- Cargo compartment of a delivery robot, open to the rear. Payload 10 kg; parcel 160 wide, 240 deep, 250 mm high.
- Datum: floor midway between the wheels, x forward, y left, z up.
- It rests on a shelf at z 548, whose rear edge is at x -98 or further back.
- Fixing face at x 177: M4 threads at y ±52, z 585 and 635, reached only through the compartment.
- Door: slides down on an arc about x 545, z 500. Its inner face has radius 757, crowned to radius 197 across.
- Door runners start at y ±111.4; brushes beside them reach in to ±110.
- Above the rails, gaps into the body remain at y ±120 to 130, z 812 to 838; goods must not fall through.
- Plate above: underside at z 862.
- Loose drip tray on the compartment's floor: 16 mm high, holds 0.8 litres, stands 1 mm off the walls at its rim, lifts out through the door.
- Spills and daily wiping. 2,000 a year.

Guests drop things and spill, so this is one seamless box, moulded in ABS with 3 mm walls. Its corners are rounded for wiping. The floor is flat and has no sill at the mouth, so it's the loose drip tray that holds a spill, up to 0.8 litres; without the tray, liquid runs out through the gap at the door and into the body.

The outside is about 218 mm wide, which uses the room between the runners. Inside it is 203 mm wide at the far end and up to 214 at the mouth, because the sides open 1 degree for the mould. The floor lies flat on the shelf, so the roof takes all its slope.

The mouth is cut to the door's own curve, 3 mm off its inner face, so small goods cannot slip past. A 3 mm flange follows the same curve and closes the two upper corners above the rails.

Four deep wells lead the screws from inside to the fixing face. With 100 N at the mouth, at most 109 mm behind the shelf's edge, the screws 275 mm ahead of it hold down 40 N together. A 10 mm vent pierces the front wall.

CAD program (CadQuery, mm):

```python
"""Bin. Its mouth follows the door all round; the door's runners lie outside its walls, behind brushes."""

import math
import cadquery as cq

WALL = 3
DOOR_AXIS, DOOR_R, DOOR_CROWN = (545, 500), 760, 200
PLATE_T = 3
SHELF_Z = 548
TOP_Z = 864
CAMERA_X = 180
BIN_HALF, BIN_FRONT, BIN_TOP, BIN_DRAFT, BIN_VENT = 109, 152, 852, 1, (10, 695)
BIN_CORNER, BIN_GAP = 12, 3  # its mouth ends so far from the door
BIN_FLANGE = [(120, 815.5), (130, 811.5), (130, 838)]  # (y, z): it closes the opening's corners above the rails
M4 = 4.5
FLOOR = 2.5  # under a screw's head in a moulding

AFT = (-1, 0, 0)
BIN_SCREWS = [(y, z) for y in (-52, 52) for z in (585, 635)]  # (y, z)


def span(x0, x1, y0, y1, z0, z1):
    return cq.Workplane("XY", origin=(x0, y0, z0)).box(x1 - x0, y1 - y0, z1 - z0, centered=False)


def rounded(points, radius):
    """A wire through points in the xy plane, with rounded corners."""
    face = cq.Face.makeFromWires(cq.Wire.makePolygon([cq.Vector(x, y, 0) for x, y in points], close=True))
    return face.fillet2D(radius, face.Vertices()).outerWire()


def cone(x, y, z, radius, z0, z1, degrees=1):
    """A round core, pointing aft from a place, that grows from z0 to z1."""
    end = radius + (z1 - z0) * math.tan(math.radians(degrees))
    return cq.Solid.makeCone(radius, end, z1 - z0, cq.Vector(x - z0, y, z), cq.Vector(*AFT))


def rod(x, y, z, d, z0, z1):
    return cq.Solid.makeCylinder(d / 2, z1 - z0, cq.Vector(x - z0, y, z), cq.Vector(*AFT))


def vault(depth):
    """All that lies depth or more behind the door's curved face."""
    r, middle = DOOR_CROWN - depth, DOOR_R - DOOR_CROWN
    edge = middle + math.sqrt(r * r - 160 ** 2)
    return (
        cq.Workplane("XY", origin=(DOOR_AXIS[0], 0, DOOR_AXIS[1]))
        .moveTo(330, -160)
        .lineTo(edge, -160)
        .threePointArc((middle + r, 0), (edge, 160))
        .lineTo(330, 160)
        .close()
        .revolve(360, (0, 0, 0), (0, 1, 0))
    )


WELL_R, WELL_WALL = 4.3, 1.8


def bin_body(depth):
    """It lies flat on the shelf and opens toward the door, 1 degree each way about its pull."""
    def section(x):
        rise = (x + 120) * math.tan(math.radians(BIN_DRAFT))
        half, top = BIN_HALF - depth - rise, BIN_TOP - depth - 2 * rise
        bottom = SHELF_Z + depth
        outline = rounded([(-half, bottom), (half, bottom), (half, top), (-half, top)], BIN_CORNER - depth)
        return outline.moved(cq.Plane.named("YZ", (x, 0, 0)).location)
    body = cq.Solid.makeLoft([section(-230 - depth), section(BIN_FRONT - depth)], True)
    return cq.Workplane(obj=body).faces(">X").edges().fillet(8 - depth)


def bin_flange():
    """The flange's outline, along the bin's pull."""
    length = 170
    outline = rounded([(-y, z) for y, z in BIN_FLANGE[::-1]] + BIN_FLANGE, 2)
    grown = outline.offset2D(length * math.tan(math.radians(2 * BIN_DRAFT)), "intersection")[0]
    place = cq.Plane((-55, 0, 0), (0, -1, 0), AFT).location
    end = grown.moved(cq.Location(cq.Vector(0, 0, length)))
    return cq.Workplane(obj=cq.Solid.makeLoft([outline.moved(place), end.moved(place)]))


cargo = (
    bin_body(0)
    .union(bin_flange().cut(vault(2 * WALL + BIN_GAP)))
    .cut(bin_body(WALL))
    .cut(span(-240, -60, -150, 150, SHELF_Z - 5, TOP_Z).cut(vault(WALL + BIN_GAP)))
)

# cups that sink M4 screws down to the frame
well_x = CAMERA_X - PLATE_T
well_length = well_x - BIN_FRONT + 1
for y, z in BIN_SCREWS:
    cargo = (
        cargo.union(cone(well_x, y, z, WELL_R + WELL_WALL, 0, well_length, 2 * BIN_DRAFT))
        .cut(cone(well_x, y, z, WELL_R, FLOOR, well_length + 10, 2 * BIN_DRAFT))
        .cut(rod(well_x, y, z, M4, -1, FLOOR + 1))
    )

cargo = cargo.cut(rod(BIN_FRONT, 0, BIN_VENT[1], BIN_VENT[0], -1, 5))

result = cargo
```
